When someone lifts the discharge lid of our chip conveyor, the belt must stop. A position switch on the roof does it: its contact is forced open when its roller is pushed in. You design the piece on the lid that pushes it.

Datum is the lid's hinge axis, lid shut. The lid's outer face lies 8 mm from the axis and slopes down and forward at 60°, beginning abreast of the axis. The roller, 11 mm across and 4 wide, has its centre 37.5 mm behind the axis and 6.5 above. It moves straight back by 6 mm at most, and must be free while the lid is shut. The roof's surface is 6 mm below the axis. It has a slot 9 mm wide, in line with the roller, that ends 41.5 mm behind the axis.

The lid opens 195° and may be left anywhere between. Coolant mist reaches the switch. 200 a year.

The roller must be free at one lid position and pressed at all others, so the piece is a disc about the hinge axis with a notch for the shut lid. It is laser cut from 6 mm S235 and tumbled.

- **Notch:** its flat lies 31.5 mm behind the axis, 0.5 mm from the roller.
- **Ramp:** it leans 15° and runs over a crest of 6 mm radius, so the roller is pushed back without a knock.
- **Rim:** at 37 mm radius it holds the roller 4.5 mm in, short of the 6 mm stop. The roller reaches it after about 20° of opening, and the rim carries on round to the lid, so the switch stays pressed to 195°.
- **Foot:** it stands on the lid's face for 36 mm.
- **Thickness:** 6 mm is 1 mm wider than the roller on each side, and leaves 1.5 mm a side in the roof's slot.

The rim is masked when the lid is painted, because the roller runs on it.

The part in build123d (millimetres):

```python
"""Lid cam. Origin on the hinge's axis, with the lid shut. Its foot stands on the lid's face, and the switch's roller lies in its notch."""

import math
from build123d import *

COVER_T = 2  # lids and guards
SLOPE = 60
SIN = math.sin(math.radians(SLOPE))
COS = math.cos(math.radians(SLOPE))
HINGE_D = 12
LID_CAM_R = 37
LID_CAM_NOTCH = 31.5
LID_CAM_RAMP = 15
LID_CAM_T = 6
LIMIT_AXIS = 12.5
CUT = Mode.SUBTRACT


def outline(corners):
    """A face through corners (u, v) or (u, v, radius)."""
    points, ends, edges = [Vector(*c[:2]) for c in corners], [], []
    for k, corner in enumerate(corners):
        p, r = points[k], corner[2] if len(corner) > 2 else 0
        back, on = (points[k - 1] - p).normalized(), (points[(k + 1) % len(points)] - p).normalized()
        half = math.radians(back.get_angle(on)) / 2
        ends.append((p + back * r / math.tan(half), p + on * r / math.tan(half)))
        if r:
            edges.append(Edge.make_three_point_arc(ends[-1][0], p + (back + on).normalized() * (r / math.sin(half) - r), ends[-1][1]))
    edges += [Edge.make_line(a[1], b[0]) for a, b in zip(ends, ends[1:] + ends[:1]) if (a[1] - b[0]).length > 1e-6]
    face = Face(Wire(edges))
    return face if face.normal_at().Z > 0 else -face


face = HINGE_D / 2 + COVER_T
heel, knee = Vector(SIN, COS) * face, Vector(-LID_CAM_NOTCH, LIMIT_AXIS - HINGE_D / 2 + 1)
toe, crest = heel + Vector(COS, -SIN) * 2 * LID_CAM_R, knee + Vector(0, LID_CAM_R).rotate(Axis.Z, LID_CAM_RAMP)
with BuildPart() as cam:
    with BuildSketch(Plane.YZ) as disc:
        Circle(LID_CAM_R)
        add(outline([(toe.X, toe.Y), (heel.X, heel.Y), (knee.X, heel.Y), (knee.X, knee.Y), (crest.X, crest.Y), (crest.X, toe.Y)]), mode=CUT)
        fillet(disc.vertices().sort_by(Axis.X)[0], LID_CAM_T)
    extrude(amount=LID_CAM_T / 2, both=True)

result = cam.part
```
